The job: turn a lead screw's push into two rods' push, in a hand-sized shear. Take the screw's axis as datum, with x toward the jaws' tails and y toward the side plates.

- The bronze nut has a 10.2 mm body and a 22 mm flange, with M3 screws at y ±8.
- The side plates' inner faces lie at y ±29 and are 3.04 mm thick. The plates are bare aluminium. Each has a slot 8.3 mm wide and 23.95 mm long, which must guide the piece and end its 11.95 mm stroke.
- Two rods hang on shoulder screws at x ±17, with a 6 x 5 mm shoulder and 8 mm of M5 thread. Their far ends hang on the jaws' levers, whose faces lie at y 3 for the rod at x 17 and at y -3 for the other; with the shear shut, the rods lean 39.5° outward. Both should push as near the screw's plane as possible.
- A switch flag needs two M2.5 threads, 6 mm apart along the stroke, at x -4, y -19.

Thrust reaches 760 N, outdoors and with little grease. Ten a year.

If both rods hung on the same side of the piece, their push would tip it in its slots. So one ear lies above its rod and the other below. Each starts 3 mm from the screw's plane, level with its jaw's lever, which puts a rod on a 5 mm shoulder within about 0.5 mm of it.

The piece slides in its plates and holds six threads, so it is brass, milled from bar. Brass runs on plates with little grease and taps cleanly. But in the wet it corrodes bare aluminium, and the slots would pit and clog. So the plates' designer is asked to have them hard anodised, about 0.03 mm thick, with the slots' 8.3 and 23.95 mm measured after it. The layer keeps the two metals apart, and is hard enough for the tongues to rub on. Bare, as they are now, the plates miss the outdoor need, and the shear must not be built with them.

Along the stroke it is 12 mm thick: 23.95 less 12 leaves the 11.95 mm of travel, and the slots' ends are the stops. Two tongues, 8 mm wide, run in the 8.3 mm slots and end 0.2 mm inside the plates' outer faces.

The ears are 8 mm thick to take the screws' whole thread. Half the thrust, 380 N, acts 9.5 mm from the hub, or 3.6 N m on 192 mm³: 19 MPa. With the shear shut, each leaning rod also presses its ear inward with 313 N, 6.5 mm beside the ear's middle. That is 2.0 N m on 128 mm³, or 16 MPa, and 3 MPa of plain pressure: 38 MPa in all, where brass bar bears over 100. The bore is 10.5 mm, so the nut's flange does the pushing and its body can centre itself on the screw.

The model, in FreeCAD:

```python
"""Crosshead. Its axis is z, and its tongues run in the cheeks. One ear lies over its rod and one under, so that both rods push in the plane of the screw."""

import math
import FreeCAD as App
import Part
from FreeCAD import Vector

BULKHEAD = (57, 58)
CHEEK_T = 3.04
ROD_Y = 17
ROD_PIN = (6, 5, 5, 8)
NUT = (10.2, 15)
NUT_PCD = 16
CROSSHEAD_T = 12
TONGUE = 8
BLADE_T = 3
FLAG_AT = -19
FLAG_SCREWS = [(-3, 0), (3, 0)]


def polar(r, angle):
    return r * math.cos(math.radians(angle)), r * math.sin(math.radians(angle))


def circle_of(pcd, count, start=0):
    return [polar(pcd / 2, start + k * 360 / count) for k in range(count)]


def holes(points, d, depth, direction):
    return [Part.makeCylinder(d / 2, depth, point, direction) for point in points]


CHEEK_Z = BULKHEAD[1] / 2
NUT_SCREWS = circle_of(NUT_PCD, 2, 90)

tip, hub, ear, back = CHEEK_Z + CHEEK_T - 0.2, 7.5, ROD_Y + 6, BLADE_T + ROD_PIN[3]
half = [(TONGUE / 2, -tip), (TONGUE / 2, -back - 6), (hub, -back), (hub, BLADE_T), (ear, BLADE_T), (ear, back), (TONGUE / 2, back), (TONGUE / 2, tip)]
points = [Vector(x, y, -CROSSHEAD_T / 2) for x, y in half + [(-x, -y) for x, y in half]]
flat = Part.Face(Part.makePolygon(points + points[:1]))
part = flat.extrude(Vector(0, 0, CROSSHEAD_T))

corners = [Vector(s * x, s * y, 0) for x, y in (half[1], half[3], half[6]) for s in (-1, 1)]
part = part.makeFillet(3.3, [e for e in part.Edges if any(e.CenterOfMass.distanceToPoint(c) < 0.01 for c in corners)])

cutters = [Part.makeCylinder(NUT[0] / 2 + 0.15, CROSSHEAD_T + 2, Vector(0, 0, -CROSSHEAD_T / 2 - 1))]
cutters += holes([Vector(x, y, CROSSHEAD_T / 2) for x, y in NUT_SCREWS], 3, CROSSHEAD_T, Vector(0, 0, -1))
cutters += holes([Vector(x, back, 0) for x in (-ROD_Y, ROD_Y)], ROD_PIN[2], 2 * back, Vector(0, -1, 0))
cutters += holes([Vector(-TONGUE / 2, FLAG_AT, x) for x, _ in FLAG_SCREWS], 2.5, TONGUE, Vector(1, 0, 0))
for cutter in cutters:
    part = part.cut(cutter)

result = part
Part.show(result)
```
